Two uprights carry the bridge of a benchtop filling machine, one at each side of its base. We want one part for both sides, turned half round for the other. 240 a year.

Heights are from the upright's foot; fore-and-aft positions from its middle.
- Base: the upright's inner face lies on a 1.2 mm panel with a threaded block behind. M6 x 16 screws go in at ±12 mm, heights 20 and 80, and need about 12 mm in the block. They are tightened from outside.
- Bridge: its end block rests on top, at 385. Two M6 screws come down, one in the middle and one 24.5 mm towards the front, and reach 14 mm in.

The bridge pushes sideways with 63 N per upright, 46 mm above the top, and should move less than 0.3 mm. Stay within 30 mm sideways and 70 mm fore and aft. The upright is in view.

At 92 m a year with a constant section, an extrusion die pays. I use 6063, 27 x 65 mm, with 3 mm walls, two cells and three solid bosses for the top screws.

Sideways is the weak direction. The section has about 65,000 mm⁴, and the free length above the upper base screws is 351 mm. As a plain cantilever it gives 63·351³/(3·70,000·65,000) = 0.2 mm. At those screws the stress is about 6 MPa.

The base screws sit inside the cells: 11 mm holes in the outer wall let heads and key through, and the heads bear on the inner wall. Its 3 mm plus the panel leave 11.8 mm of an M6 x 16 for the block.

All three bosses are tapped, though each side uses two. That is what lets the same post be turned round. The wide faces carry two shallow grooves each.

CAD program (CadQuery, mm):

```python
"""Post."""

import cadquery as cq

PITCH = {3: 0.5, 4: 0.7, 5: 0.8, 6: 1}
CLEARANCE = {3: 3.4, 4: 4.5, 5: 5.5, 6: 6.6}  # ISO 273, medium
COUNTERBORE = {3: 6, 4: 8, 5: 10, 6: 11}


def row(count, pitch, middle=0):
    return [middle + (k - (count - 1) / 2) * pitch for k in range(count)]


def both(half):
    return -half, half


POST_W, POST_D, POST_Z, POST_WALL = 27, 65, (35, 420), 3
POST_PORT = 24.5
POST_SCREWS = [(y, z - POST_Z[0]) for y in both(12) for z in (55, 115)]
BRIDGE_D, BRIDGE_LENGTH, BRIDGE_GRIP = 6, 50, 36


def mirrored(points):
    """A whole outline from its right half."""
    return points + [(-a, b) for a, b in reversed(points)]


def post_section():
    """Extruded post: two cells, three screw bosses, and a groove near each edge of the wide faces."""
    w, d, boss = POST_W / 2, POST_D / 2, 5
    side = [(w - 1, -d), (w, 1 - d), *[(w - step, y + e) for y in both(d - 7) for step, e in ((0, -1), (0.8, -0.4), (0.8, 0.4), (0, 1))], (w, d - 1), (w - 1, d)]
    cell = mirrored([(boss, boss), (boss, POST_WALL / 2), (w - POST_WALL, POST_WALL / 2), (w - POST_WALL, d - POST_WALL), (boss, d - POST_WALL), (boss, POST_PORT - boss)])
    return mirrored(side), [cell, [(-x, -y) for x, y in cell]]


shape, cells = post_section()
height = POST_Z[1] - POST_Z[0]
post = (
    cq.Workplane("XY")
    .polyline(shape).close()
    .polyline(cells[0]).close()
    .polyline(cells[1]).close()
    .extrude(height)
)

# Clearance holes in the inner wall, reached through counterbores from the outer face
post = (
    post.copyWorkplane(cq.Workplane("YZ", origin=(POST_W / 2, 0, 0)))
    .pushPoints(POST_SCREWS)
    .cboreHole(CLEARANCE[6], COUNTERBORE[6], POST_W - POST_WALL)
)

# Blind threads: 1.5 pitches past the tip, on a core hole 2 pitches deeper
pitch = PITCH[BRIDGE_D]
depth = BRIDGE_LENGTH - BRIDGE_GRIP + 1.5 * pitch
post = (
    post.copyWorkplane(cq.Workplane("XY", origin=(0, 0, height)))
    .pushPoints([(0, y) for y in row(3, POST_PORT)])
    .cboreHole(BRIDGE_D - pitch, BRIDGE_D, depth, depth + 2 * pitch)
)

result = post
```
